- The leading lip of a scrubber's squeegee. Dirty water must get in under it, while it keeps enough suction behind it.
- It is clamped to the hollow side of a curved steel wall of radius 500 mm, over 34° to each side of the middle.
- The wall reaches from 17 to 49 mm above the blade's lower edge.
- Five M5 screws go through the blade, 24 mm above that edge: at 0°, ±15.5° and ±31°.
- A strip 14 mm high clamps it, centred on the screws.
- The floor bends the blade by 4 mm in work.
- Grit, water and mild detergent on stone and tile.
- Attendants change it by hand, and it should last as long as possible.
- 200 a year, and spares.

Wear decides this part, so I get two lives out of one strip. It is 48 mm high with its screw holes at half height, and both long edges are the same; a worn blade is turned upside down.

Water enters through eight notches, 6 mm wide and 8 high, spaced by 8° or 70 mm. Both edges have them. Those at the top lie against the steel wall, which closes them, so no suction is lost there.

Natural rubber resists grit well and stays supple in water. It swells in oil, which I accept on a concourse floor. At 3 mm thick, with 17 mm free under the clamp, it can give way by the 4 mm that the floor asks for.

The strip is laser cut flat from sheet, about 593 mm long, and takes its curve from the wall when it is clamped. This needs no mould, and spares can be packed flat.

The model, in build123d:

```python
"""Front blade. The notches let the water in; the wall shuts those of the upper edge."""

from build123d import *

SHEET = 3
FRONT_ARC = (93, 500, 34)
CARRIER_Z = 49
BLADE_T = 3
BAND_Z = (CARRIER_Z - 1) / 2
BLADE_SCREWS = 5
NOTCH, NOTCH_ANGLES = (6, 8), range(-28, 29, 8)
CUT = Mode.SUBTRACT
X, Y, Z = Vector(1, 0, 0), Vector(0, 1, 0), Vector(0, 0, 1)
CLEAR = {3: 3.4, 4: 4.5, 5: 5.5, 6: 6.6, 8: 9}


def spot(x, y, z, way=Z, x_dir=None):
    """A place whose z axis points the given way."""
    return Plane((x, y, z), x_dir=x_dir, z_dir=way).location


def block(x, y, z):
    """A box between the limits in x, y and z."""
    x, y, z = sorted(x), sorted(y), sorted(z)
    return Solid.make_box(x[1] - x[0], y[1] - y[0], z[1] - z[0], Plane((x[0], y[0], z[0])))


def rod(diameter, z0, z1, at=Location()):
    """A cylinder along the place's z axis."""
    return at * Solid.make_cylinder(diameter / 2, abs(z1 - z0), Plane.XY.offset(min(z0, z1)))


def drill(spots, diameter, depth=SHEET + 1, above=1):
    """Cuts holes into the part being built, down from each spot."""
    add([rod(diameter, above, -depth, at) for at in spots], mode=CUT)


def outline(*corners):
    """A flat shape from (x, y) or (x, y, radius) corners."""
    with BuildSketch() as sketch:
        area = sum(a[0] * b[1] - a[1] * b[0] for a, b in zip(corners, corners[1:] + corners[:1]))
        Polygon(*[c[:2] for c in (corners if area > 0 else corners[::-1])], align=None)
        for x, y, radius in (c for c in corners if len(c) == 3):
            fillet(sketch.vertices().sort_by_distance((x, y, 0))[0], radius)
    return sketch.sketch


def on_arc(arc, out, way):
    """The screws along a squeegee blade, out from its seat; way is 1 on the rear blade and -1 on the front one."""
    centre, radius, half = arc
    angles = [(half - 3) * (2 * k / (BLADE_SCREWS - 1) - 1) for k in range(BLADE_SCREWS)]
    return [Pos(0, centre) * Rot(0, 0, a) * spot(0, radius + way * out, BAND_Z, way * Y) for a in angles]


def curved_strip(centre_y, radius, t, half_angle, z):
    """A rolled strip from the radius outward, symmetric about +y."""
    with BuildPart() as part:
        start = Plane((0, centre_y, 0), x_dir=Y.rotate(Axis.Z, -half_angle), z_dir=X.rotate(Axis.Z, -half_angle))
        revolve(start * outline((radius, z[0]), (radius + t, z[0]), (radius + t, z[1]), (radius, z[1])), Axis((0, centre_y, 0), Z), 2 * half_angle)
    return part.part


def blade_layer(arc, way, out, t, z, hole):
    """One strip of a blade's stack, from out to out + t beyond the blade's seat."""
    with BuildPart() as part:
        add(curved_strip(arc[0], arc[1] + min(way * out, way * (out + t)), t, arc[2], z))
        drill(on_arc(arc, out + t, way), hole, t + 1)
    return part.part


BLADE_Z = (0, 2 * BAND_Z)

(width, height), y = NOTCH, (FRONT_ARC[1] - 6, FRONT_ARC[1] + 3)
with BuildPart() as part:
    add(blade_layer(FRONT_ARC, -1, 0, BLADE_T, BLADE_Z, CLEAR[5]))
    add([Pos(0, FRONT_ARC[0]) * Rot(0, 0, a) * block((-width / 2, width / 2), y, (z - height, z + height)) for a in NOTCH_ANGLES for z in BLADE_Z], mode=CUT)

result = part.part
```
